Two turret walls of a robot stand 124 mm apart on a deck, and their rear needs closing so that they don't rack. Measured from the turning axis and the deck's top, the walls' rear edge is at 278 mm up to 193 mm high, then slopes forward at 35° from upright. A turret screw with a 24 mm head sits at 264 mm, between the walls, and is tightened from above. The shoulder axis is 200 mm ahead of the turning axis and 597 mm up; a crank and the lower end of its rod sweep 233 mm round it, and from there the rod rises alongside the robot's lower arm, leaning back with it by up to 45° from upright. The base drive's 1500 Nm puts up to 15 N of shear on each mm of seam. Fitters must lay a harness inside by hand, through an opening closed by a cover cut to suit. Yearly need: 25.

The plate is a shear web, and 15 N/mm on 3 mm of sheet is 5 MPa. So it is DC01 sheet, laser-cut, with one bend, welded to both walls.

It stands 240 mm from the turning axis. Its outer face is then 9 mm inside the screw's head, and a long driver comes straight down behind it. At 236 mm up it bends forward by 35° and follows the walls' slope, 3 mm inside their edge to leave room for the weld.

The sloping part is 275 mm long. It ends about 310 mm from the shoulder axis, so the crank and the rod's lower end swing clear by more than 70 mm. The rod itself comes nearer when it leans back by 45° with the crank square to it. Measured square to the rod, its flank is then 233 mm from the shoulder axis and the plate's end 294 mm, which leaves 61 mm.

The hand hole is 84 × 150 mm with 20 mm corners. The 20 mm strips beside it are welded to the walls along their length, so they can't bend on their own. Four M4 threads hold the cover.

The part in OpenSCAD (millimetres):

```openscad
/* Back plate. x runs across from midway between the walls, y up from the deck's top, and z to the rear from the inner face,
which stands 240 mm behind the turning axis. */

$fn = 96;
eps = 0.01;

function corners(x, y, about = [0, 0]) =
    [for (c = [[-1, -1], [1, -1], [1, 1], [-1, 1]]) [about[0] + c[0] * x, about[1] + c[1] * y]];

// Where two lines cross; a line is the angle of its outward normal and its distance from the origin.
function meet(first, second) =
    let (a = first[0], p = first[1], b = second[0], q = second[1])
    [(p * sin(b) - q * sin(a)) / sin(b - a), (q * cos(a) - p * cos(b)) / sin(b - a)];

function inset(line, by) = [line[0], line[1] - by];

SHOULDER_X = -200;
SHOULDER_Z = 1262;
SLEW_TOP = 545;
TURRET_FLANGE_T = 10;
NECK_Z = SLEW_TOP + TURRET_FLANGE_T;
NECK_H = 102;
DECK_T = 8;
DECK_Z = NECK_Z + NECK_H + DECK_T;
CHEEK_Y = 62;
CHEEK_R = 160;
SLOPE_LINE = [35, CHEEK_R];
DECK_LINE = [270, SHOULDER_Z - DECK_Z];
WEB_T = 3;
BACK_PLATE_H = 275;
WEB_INSET = 3;
BACK_PLATE_X = 240;  // stands inside the rear turret screw, which a driver then reaches from above
BACK_KNEE = round(meet([0, BACK_PLATE_X - SHOULDER_X], inset(SLOPE_LINE, WEB_INSET + WEB_T))[1]) + DECK_LINE[1] - 1;
BEND_R = WEB_T;  // inside of the bend
BEND_STEPS = 12;
HAND_HOLE = [84, 150];
HAND_HOLE_R = 20;
HAND_HOLE_Z = 120;
HAND_SCREWS = corners(HAND_HOLE[0] / 2 + 8, HAND_HOLE[1] / 2, [0, HAND_HOLE_Z]);
HAND_SCREW_D = 4;

// A point of the bend, at that radius and angle from the flat.
function bend(r, angle) = [BACK_KNEE + r * sin(angle), -BEND_R + r * cos(angle)];

module window(length, width, r) {
    offset(r = r) square([length - 2 * r, width - 2 * r], center = true);
}

// The folded sheet from the side: y to the right, z up.
module side() {
    slope = SLOPE_LINE[0];
    flange = BACK_PLATE_H * [cos(slope), -sin(slope)];
    polygon(concat(
        [[0, 0]],
        [for (i = [0:BEND_STEPS]) bend(BEND_R, slope * i / BEND_STEPS)],
        [bend(BEND_R, slope) + flange, bend(BEND_R + WEB_T, slope) + flange],
        [for (i = [0:BEND_STEPS]) bend(BEND_R + WEB_T, slope * (1 - i / BEND_STEPS))],
        [[0, WEB_T]]
    ));
}

difference() {
    rotate([90, 0, 90])
        linear_extrude(2 * CHEEK_Y, center = true) side();

    translate([0, HAND_HOLE_Z, -eps])
        linear_extrude(WEB_T + 2 * eps) window(HAND_HOLE[0], HAND_HOLE[1], HAND_HOLE_R);

    for (p = HAND_SCREWS)
        translate([p[0], p[1], -eps])
            cylinder(h = WEB_T + 2 * eps, d = HAND_SCREW_D);
}
```
